Our humanoid's lower face is a bare metal bowl, and it needs a mouth that children can read from across a hall.

The bowl is round about a vertical axis, with a 1.5 mm wall. At mouth height its outside radius is 87 mm. The wall there leans outward, 67° from the horizontal, and curves from top to bottom with a radius of 229.5 mm. Centred on the front is a row of seven 4 mm holes, 6° apart, which should show through the mouth. At the same height, 27° to either side of the front, are 2.3 mm pilot holes for 2.9 mm tapping screws. There's no load beyond a knock from a hand. It's for indoor use, and we need a single piece this year.

The piece must follow a wall that curves both ways, and we need only one, so I print it in PA12 powder and paint it dark. No form or bending is needed, and the nylon gives a little when knocked.

Seen from the front it is a strip of 90 x 11 mm with round ends, 2 mm thick. Its back copies the bowl, so it lies close along its whole length; the ends sit about 12 mm further back than the middle.

The pilot holes are 39.5 mm from the centre, and I place the round ends' centres there too. Each 3.2 mm screw hole runs square to the slanting wall, and has at least 3.4 mm of material round it. Between them runs a slot of 62 x 3.5 mm. The row of holes spans about 58 mm, so all seven show. The slot sits 0.4 mm lower than they do: its upper edge trims 0.5 mm off their tops, and their bottoms stay round, 0.3 mm above its lower edge.

CAD program (CadQuery, mm):

```python
"""Mouth."""

from math import cos, degrees, radians, sin
import cadquery as cq

BOWL_T = 1.5
JAW = (27, 36, 52, 228, 80)  # flat radius, then two arcs: radius and the slope that each reaches
MOUTH_SLOPE, MOUTH_W, MOUTH_H, MOUTH_T, MOUTH_SCREW = 67, 90, 11, 2, 27
SIDES = (1, -1)


def polar(r, angle):
    return r * cos(radians(angle)), r * sin(radians(angle))


def bowl_point(shape, slope, out=0):
    """Radius and height of a bowl's inside where its wall has that slope, moved out from it."""
    flat, first, knee, second, _ = shape
    near = min(slope, knee)
    r = flat + first * sin(radians(near)) + second * (sin(radians(slope)) - sin(radians(near)))
    z = first * (1 - cos(radians(near))) + second * (cos(radians(near)) - cos(radians(slope)))
    return r + out * sin(radians(slope)), z - out * cos(radians(slope))


def bowl_hole(shape, slope, around):
    """A workplane square to a bowl's wall, on its outside and facing in."""
    r, z = bowl_point(shape, slope, BOWL_T)
    along = (*polar(-sin(radians(slope)), around), cos(radians(slope)))
    return cq.Workplane(cq.Plane(origin=(*polar(r, around), z), normal=along))


JAW_MOUTH_HOLES = [bowl_hole(JAW, MOUTH_SLOPE, s * MOUTH_SCREW - 90) for s in SIDES]


def make_mouth():
    """A slotted strip with round ends that follows the bowl; z runs up the bowl's axis from the inside of its floor, and the front is -y."""
    reach, inner, outer = degrees(MOUTH_H / JAW[3]), BOWL_T + 0.02, BOWL_T + MOUTH_T
    slopes = (MOUTH_SLOPE - reach, MOUTH_SLOPE, MOUTH_SLOPE + reach)
    middle = bowl_point(JAW, MOUTH_SLOPE, outer - 1)[1]
    inside, outside = [[bowl_point(JAW, slope, out) for slope in slopes] for out in (inner, outer)]
    strip = (
        cq.Workplane("XZ", origin=(0, 0, middle))
        .slot2D(MOUTH_W, MOUTH_H)
        .moveTo(0, 0)
        .slot2D(62, 3.5)
        .extrude(120)
    )
    part = (
        cq.Workplane("XZ")
        .moveTo(*inside[0])
        .threePointArc(inside[1], inside[2])
        .lineTo(*outside[2])
        .threePointArc(outside[1], outside[0])
        .close()
        .revolve(360, (0, 0), (0, 1))
        .intersect(strip)
    )
    for h in JAW_MOUTH_HOLES:
        part = part.cut(h.workplane(offset=-5).circle(3.2 / 2).extrude(8))
    return part


result = make_mouth()
```
